Lower half of a drone's slide-in battery case; the user pulls the pack out by hand, without tools. Axes: x from the centre plane, y aft, z up.

- Bay: a tunnel 31.8 mm wide from y 2.7 to 50, with rails at z 4.45. It widens behind that. The mouth in the tail wall is 39.4 mm wide at its foot; the wall's inner face is near y 73, its outer at 74.3. Just beside the mouth the wall curves forward, and its inner face comes to y 72.1. The case must lock behind this wall, and fingers need a hold outside.
- Lid: joins at z 10.5, over the same outline.
- Cell: 28 x 54 x 10 mm, from y 17.5, underside at z 5.6.
- Charge board: 26 x 12 x 0.8 mm, centred at y 10.2, underside at z 6.2. Its USB-C socket faces forward, 9.4 mm of width needed.

The push of a USB plug must never drive the board into the cell. 100,000 a year.

A soft cell behind a board that gets pushed is the risk here, and the latches are the part the user feels. One ABS moulding deals with both.

The tray is 31.2 mm wide and 71 mm long, with 1.1 mm walls. The board lies on two ledges at z 6.2. Behind it a rib 0.9 mm thick crosses the tray, 0.2 mm from the board and 0.2 mm from the cell. It takes the plug's push and keeps the board's edge off the pouch.

Each side carries a pinch lever, 2.4 mm thick, rooted near y 54. Its barb catches behind the tail wall. To pass the mouth it bends in by 0.9 mm over a free length of 17 mm, a strain of 3 x 2.4 x 0.9 / (2 x 17²) = 1.1%, which ABS stands. The levers run on to y 81 as ribbed tabs, nearly 7 mm outside the tail.

Short tongues at the seam line up the lid.

The part in build123d (millimetres):

```python
"""Battery tray."""

import math
from build123d import *

WALL = 1.2
DRAFT, SHUT_OFF = 1, 3
PLAY = 0.1
TAIL_Y = 74.3
PACK_HALF = 15.6
PACK_FROM = 3
PACK_TO = 74
PACK_LOW = 4.5
PACK_SEAM = 10.5
PACK_WALL = 1.1
LATCH_ROOT, LATCH_END, LATCH_X, LATCH_T, LATCH_BARB, LATCH_LOW = 53.5, 81, 17.1, 2.4, 1.1, 4.9
LATCH_RIBS, LATCH_RIB_PITCH, LATCH_RIB = 3, 2, 0.6
CHARGE_BOARD, CHARGE_Y, CHARGE_Z, USB_MOUTH = (26, 12, 0.8), 10.2, 6.2, 9.4
CHARGE_STOP_T, CHARGE_STOP_Z = 0.9, CHARGE_Z + CHARGE_BOARD[2] + 0.5  # the rib between the charge board and the cell


def tan(degrees):
    return math.tan(math.radians(degrees))


def oblong(x0, x1, y0, y1, r=0):
    (x0, x1), (y0, y1) = sorted((x0, x1)), sorted((y0, y1))
    return [(x0, y0, r), (x1, y0, r), (x1, y1, r), (x0, y1, r)]


def outline(corners, z=0, inset=0):
    """A closed wire through corners (x, y, radius), set in by inset."""
    spots = [Vector(c[0], c[1], z) for c in corners]
    hand = math.copysign(1, sum(a.cross(b).Z for a, b in zip(spots, spots[1:] + spots[:1])))
    runs = []
    for k, corner in enumerate(corners):
        come, go = (spots[k] - spots[k - 1]).normalized(), (spots[(k + 1) % len(spots)] - spots[k]).normalized()
        tip = spots[k] + Vector(0, 0, hand).cross(come + go) * (inset / (1 + come.dot(go)))
        if len(corner) > 2 and corner[2]:
            r, half = max(corner[2] - inset * hand * math.copysign(1, come.cross(go).Z), 0.2), math.acos(come.dot(go)) / 2
            runs.append((tip - come * r * math.tan(half), tip + (go - come).normalized() * r * (1 / math.cos(half) - 1), tip + go * r * math.tan(half)))
        else:
            runs.append((tip,))
    edges = []
    for run, after in zip(runs, runs[1:] + runs[:1]):
        if len(run) > 1:
            edges.append(Edge.make_three_point_arc(*run))
        edges.append(Edge.make_line(run[-1], after[0]))
    return Wire(edges)


def tiers(corners, *levels):
    """A ruled solid through the outline at each level (z, inset)."""
    return Solid.make_loft([outline(corners, z, inset) for z, inset in levels], ruled=True)


def prism(corners, z0, z1, lean=DRAFT, inset=0):
    """The outline at z0, narrowing toward z1."""
    return tiers(corners, (z0, inset), (z1, inset + abs(z1 - z0) * tan(lean)))


class Pad(BasePartObject):
    """A drafted extrusion: a wall, rib or pad, or a pocket when subtracted."""

    def __init__(self, corners, z0, z1, lean=DRAFT, inset=0, mode=Mode.ADD):
        super().__init__(prism(corners, z0, z1, lean, inset), mode=mode)


PACK = oblong(-PACK_HALF, PACK_HALF, PACK_FROM, PACK_TO, 2)


def usb_notch():
    return prism(oblong(-USB_MOUTH / 2, USB_MOUTH / 2, PACK_FROM - 1, PACK_FROM + 2), CHARGE_Z + CHARGE_BOARD[2] - 0.2, PACK_SEAM + 1, -SHUT_OFF)


def latch(side):
    """A pinch lever with a ribbed tab, and a barb that leads in at 15 degrees and catches behind the tail's wall; 3.6 N free it."""
    out, catch = LATCH_X + LATCH_T, TAIL_Y - WALL - 1.2
    ribs = [(out + x, LATCH_END - k * LATCH_RIB_PITCH - y) for k in reversed(range(LATCH_RIBS)) for x, y in ((0, 1.4), (LATCH_RIB, 1), (LATCH_RIB, 0.2), (0, 0))]
    plan = [(PACK_HALF - 0.5, LATCH_ROOT - 1.5), (out, LATCH_ROOT - 0.5, 1), (out, catch - 5), (out + LATCH_BARB, catch - 1), (out + LATCH_BARB, catch), (out, catch), *ribs,
            (LATCH_X, LATCH_END, 0.6), (LATCH_X, LATCH_ROOT + 1.5, 0.6), (PACK_HALF - 0.5, LATCH_ROOT + 1.5)]
    return [(side * c[0], *c[1:]) for c in plan]


inside = PACK_HALF - PACK_WALL
with BuildPart() as tray:
    Pad(PACK, PACK_SEAM, PACK_LOW)
    for side in (-1, 1):
        Pad(latch(side), PACK_SEAM, LATCH_LOW, 0.6)
    Pad(PACK, PACK_SEAM, PACK_LOW + PACK_WALL, inset=PACK_WALL, mode=Mode.SUBTRACT)
    add(usb_notch(), mode=Mode.SUBTRACT)
    for side in (-1, 1):  # tongues that set the lid in line, and ledges for the charge board
        Pad(oblong(side * (inside - 1.1), side * (inside - PLAY), CHARGE_Y - 3, CHARGE_Y + 3), PACK_SEAM + 1.2, PACK_LOW + 0.8, -0.6)
        Pad(oblong(side * (inside - 0.5), side * (inside + 0.4), CHARGE_Y - 3, CHARGE_Y + 3), PACK_SEAM, PACK_LOW + 0.8, 0)
        Pad(oblong(side * (CHARGE_BOARD[0] / 2 - 1), side * (inside - 0.8), CHARGE_Y - 4.5, CHARGE_Y + 4.5), CHARGE_Z, PACK_LOW + 0.8, 0)
    stop = CHARGE_Y + CHARGE_BOARD[1] / 2 + 2 * PLAY  # takes the push of the USB plug, and keeps the board's edge off the cell
    Pad(oblong(-inside - 0.4, inside + 0.4, stop, stop + CHARGE_STOP_T), CHARGE_STOP_Z, PACK_LOW + 0.8, -DRAFT)
    Pad(oblong(-8, 8, PACK_TO - PACK_WALL - 1.1, PACK_TO - PACK_WALL - PLAY), PACK_SEAM + 1.2, PACK_LOW + 0.8, -0.6)
    Pad(oblong(-8, 8, PACK_TO - PACK_WALL - 0.5, PACK_TO - 0.6), PACK_SEAM, PACK_LOW + 0.8, 0)

result = tray.part
```
